Lower cover of a drone's nose, 300 a year. It keeps spray and dust off the leads above and carries a camera. Datum: the middle of its four fixing points, on the flat underside of an arm carrier; x across, y outward along the arm, in mm.

- Fixing points: M4 threads in the carrier at (±35, ±22).
- It closes an opening in the upper cover that is 335 wide from y -57 to -30, then narrows to about 268 at y 29 and 200 at y 49. It must not touch the edge.
- Camera bracket: under the dish, two M3 screws at (±8, -6). Camera and bracket weigh about 0.1 kg.
- The camera's 3 lead goes up at (0, -36).
- Room below the carrier: 40, without the camera.
- Fixed from below with a hand tool.

A shallow shell with a faceted rim and four deep screw seats is best moulded in one piece. PC-ABS is tough enough for knocks from below.

The wall is 2.5 mm and the dish 24 mm deep. Its rim is 332 mm wide and follows the opening about 1 mm inside it, and up to 2.5 mm at the slanting front corners, so the two covers don't rub. The sides lean in by 20° or more, so the shell leaves the mould easily.

At the four fixing points, wells of 8.4 mm run up from the floor to the carrier. Each ends in a 2.5 mm seat that lies on the carrier, so the M4 screws clamp solid plastic there and don't bend the floor. The wells are wide enough for screw head and key.

The floor is flat under the middle, where the camera bracket's two 3.4 mm holes are. An 8 mm hole lets the lead through.

The part in build123d (millimetres):

```python
"""Nose dish, upside down: z runs down from the carrier's underside. The brief's datum lies at y = -90."""

import functools
import math
from build123d import *

def sin(angle):
    return math.sin(math.radians(angle))


def cos(angle):
    return math.cos(math.radians(angle))


def tan(angle):
    return math.tan(math.radians(angle))


CLEAR = {3: 3.4, 4: 4.5, 5: 5.5, 6: 6.6}
BOTH = (1, -1)
FROM_BASE = (Align.CENTER, Align.CENTER, Align.MIN)
DRAFT = 1
WALL = 2.5  # of the covers
DIHEDRAL = 8
END_Y = 415
FRAME_Y = 273
BASE_HALF = 28
PORT_Y = 35
FLOOR_SCREWS = [(s, side * PORT_Y) for s in (-112, -68) for side in BOTH]
CANOPY_X = 170
CANOPY_R = 7
NOSE_FROM, NOSE_TO = 173, 381
NOSE_PLAN = [(CANOPY_X, NOSE_FROM), (CANOPY_X, 300), (136, 360), (102, NOSE_TO), (0, NOSE_TO)]
WELL_D = 8.4
DISH_DEPTH, COVER_GAP = 24, 1
CAMERA_S = -96
YOKE_SCREW = 8


def block(low, high, mode=Mode.ADD):
    with Locations(low):
        Box(*(b - a for a, b in zip(low, high)), align=Align.MIN, mode=mode)


def post(at, d, height, way=1, mode=Mode.ADD):
    """A drafted boss or core pin that is d across at its tip "at", and grows toward its root along way * z."""
    with Locations(Plane(at, z_dir=(0, 0, way))):
        Cone(d / 2, d / 2 + height * tan(DRAFT * 0.6), height, align=FROM_BASE, mode=mode)


def walls(plan, z, lean):
    """Planes that stand on the edges of an outline, leaning in by an angle."""
    for a, b in zip(plan, plan[1:]):
        out = Vector(b[1] - a[1], a[0] - b[0]).normalized()
        yield Plane((*a, z), z_dir=out * cos(lean) + Vector(0, 0, sin(lean)))


def faceted(facets, low, high, inset):
    """What lies under the facets and their mirror images, with all edges rounded; inset makes it that much smaller."""
    with BuildPart(mode=Mode.PRIVATE) as body:
        block(low, high)
        for plane in facets:
            for side in BOTH if abs(plane.z_dir.X) > 1e-6 else (1,):
                at, out = plane.offset(-CANOPY_R).origin, plane.z_dir
                split(bisect_by=Plane((side * at.X, at.Y, at.Z), z_dir=(side * out.X, out.Y, out.Z)), keep=Keep.BOTTOM)
        offset(amount=CANOPY_R - inset, kind=Kind.ARC)
    return body.part


def station(y):
    """How far along an end arm the lower cover's top face has that y."""
    return (y - END_Y - BASE_HALF * sin(DIHEDRAL)) / cos(DIHEDRAL)


COVER_FROM, COVER_INSET = station(FRAME_Y + COVER_GAP), WALL + COVER_GAP + 0.4
YOKE_SCREWS = [(CAMERA_S, side * YOKE_SCREW) for side in BOTH]
CAMERA_LEAD = (CAMERA_S - 30, 0)


@functools.cache
def dish_body(inset):
    """Upside down: z from the rim down to the floor, y along the arm."""
    plan = [(0, COVER_FROM), (CANOPY_X - COVER_INSET, COVER_FROM)] + [(x - COVER_INSET * (x > 0), station(y - COVER_INSET * (y > 300))) for x, y in NOSE_PLAN[1:]]
    slopes = [plane for k, lean in enumerate((20, 58, 52, 42, 30)) for plane in walls(plan[k:k + 2], 0, lean)]
    return faceted(slopes + [Plane.XY.offset(DISH_DEPTH)], (-220, -200, -12), (220, 0, 40), inset)


def dish_wells():
    with BuildPart(mode=Mode.PRIVATE) as wells:
        for s, x in FLOOR_SCREWS:
            post((x, s, WALL), WELL_D, DISH_DEPTH)
        drill_points = [(FLOOR_SCREWS, CLEAR[4], 0), (YOKE_SCREWS, CLEAR[3], DISH_DEPTH - WALL), ([CAMERA_LEAD], 8, DISH_DEPTH - WALL)]
        for places, d, z in drill_points:
            with Locations([(x, s, z) for s, x in places]):
                Cylinder(d / 2, WALL + 0.5, align=FROM_BASE)
    return wells.part


with BuildPart() as dish:
    add(dish_body(0))
    add(dish_body(WALL), mode=Mode.SUBTRACT)
    split(bisect_by=Plane.XY)
    for s, x in FLOOR_SCREWS:
        post((x, s, 0), WELL_D + 3.6, DISH_DEPTH - WALL / 2)
    add(dish_wells(), mode=Mode.SUBTRACT)

result = dish.part
```
